A plug's housing turns onto its front body and must then stay shut until someone presses a thin screwdriver through a window; this small catch does that job, 200,000 a year. Taking the plug's axis, the flange's rear face and the window's centre line as datum, the catch lives in a side pocket with its floor at radius 15.1 mm, from -3.6 to 12 sideways and 0.3 to 3.5 behind the flange (7 below 2.2 sideways), where a slot at radius 17 leads to a blind hole, 13.1 to 15.5 sideways, 0.5 to 3.3 behind and 4.7 deep. The housing's bore has radius 26.2, its window spans 3.6 mm to each side and 3.4 to 7.9 behind the flange, and a ledge at radius 24.6, up to 3.83 behind, turns in from the positive side as far as 7.8 sideways; the housing arrives from behind, then turns shut toward the negative side, and release should take 3 to 30 N.

The catch has to bend on every closing, so it is one moulded piece of PA6 V0 with its own leaf spring.

The tooth reaches radius 27.5, which puts 1.3 mm of it in the window. Its face against opening is steep, while the closing side and the rear slope, so the arriving housing presses it inward by itself. Below 3.9 mm the tooth steps back to radius 24.2, well inside the closed bore in front of the window.

The leaf tapers from 2.4 mm thick near its root to 1.4 at the tooth, which spreads the bending along its length. With about 12 mm free and 1.4 mm of travel I estimate a strain under 3% and a release force of 4 to 8 N once the nylon has taken up moisture, or 11 to 15 N while it is still dry from the mould, all to be tested.

A peg 4.5 mm long holds it, with four crush ribs standing 0.15 mm proud to take up the hole's tolerance. The flat inner face of the leaf is the mould's parting face.

CAD program (build123d, mm):

```python
"""Latch."""

from math import cos, radians, sin
from build123d import *

DRAFT = 0.6
PLAY = 0.2
COLLAR_R = 24.4
LUG_R = 25.9
LATCH_Z = 0.5
LATCH_END = 6.8
LEAF_R = 17
LEAF_T = 2.4
LEAF_TIP_T = 1.4
LEAF_END = 3.3
TOOTH_W = 4
TOOTH_Z = 3.9
TOOTH_R = 27.5
PEG_Y, PEG_W, PEG_L = 13.1, 2.4, 4.5
CRUSH, CRUSH_R = 0.15, 0.4  # ribs on both sides of the peg
RING_BORE_R = LUG_R + 0.3


def outline(*corners, on=Plane.XZ):
    """A face through corners (u, v) or (u, v, radius), by default on the XZ plane."""
    with BuildSketch() as sketch:
        with BuildLine():
            Polyline([c[:2] for c in corners], close=True)
        make_face()
        for u, v, radius in (c for c in corners if len(c) == 3):
            fillet(sketch.vertices().sort_by_distance((u, v, 0))[0], radius)
    return on * sketch.face()


def side(angle, r=0):
    """The plane that faces outward at this angle, r from the axis; its y runs along the plug."""
    c, s = cos(radians(angle)), sin(radians(angle))
    return Plane((r * c, r * s, 0), x_dir=(-s, c, 0), z_dir=(c, s, 0))


def drafted(face, length, angle=DRAFT):
    """A face drawn out along its plane's normal, its sides leaning in by the angle."""
    plane = Plane(face.center(), z_dir=face.location.z_axis.direction)
    with BuildPart() as part:
        extrude(face, length, dir=plane.z_dir)
        draft(part.faces().sort_by(Axis(plane.origin, plane.z_dir))[1:-1], plane, angle)
    return part.part


def latch_face(r, u0, u1, z0=LATCH_Z, z1=LEAF_END):
    """A rectangle square to the latch's tooth, r from the axis."""
    return outline((u0, z0), (u1, z0), (u1, z1), (u0, z1), on=side(0, r))


half, middle = TOOTH_W / 2, (LATCH_Z + LEAF_END) / 2
with BuildPart() as latch:
    # Tooth: steep to opening, sloped to closing and to the housing's rim; stepped back to clear the bore in front of the window
    add(drafted(latch_face(LEAF_R, -half, half, z1=LATCH_END), TOOTH_R - LEAF_R))
    extrude(outline((LEAF_R, -half), (RING_BORE_R, -half), (TOOTH_R, 0.25 - half), (TOOTH_R, 1.2 - half), (COLLAR_R + 1, half), (LEAF_R, half),
                    on=Plane.XY), LATCH_END, dir=(0, 0, 1), mode=Mode.INTERSECT)
    extrude(outline((LEAF_R, 0), (COLLAR_R - PLAY, 0), (COLLAR_R - PLAY, TOOTH_Z), (TOOTH_R, TOOTH_Z + 0.1), (TOOTH_R, TOOTH_Z + 1.1),
                    (LUG_R, LATCH_END), (LEAF_R, LATCH_END)), TOOTH_W, both=True, mode=Mode.INTERSECT)
    # Tapered leaf, and peg with crush ribs
    leaf = outline((0, 0), (LEAF_TIP_T, 0), (LEAF_T, PEG_Y), (LEAF_TIP_T, PEG_Y + PEG_W), (0, PEG_Y + PEG_W), on=Plane((LEAF_R, 0, LATCH_Z)))
    extrude(leaf, LEAF_END - LATCH_Z, dir=(0, 0, 1))
    extrude(latch_face(LEAF_R, PEG_Y, PEG_Y + PEG_W), PEG_L, dir=(-1, 0, 0))
    chamfer(latch.faces().sort_by(Axis.X)[0].edges(), 0.4)
    with Locations(side(0, LEAF_R).location * Pos(PEG_Y + PEG_W / 2, middle)), GridLocations(PEG_W + 2 * (CRUSH - CRUSH_R), 1.4, 2, 2):
        Cylinder(CRUSH_R, PEG_L - 1, align=(Align.CENTER, Align.CENTER, Align.MAX))

result = latch.part
```
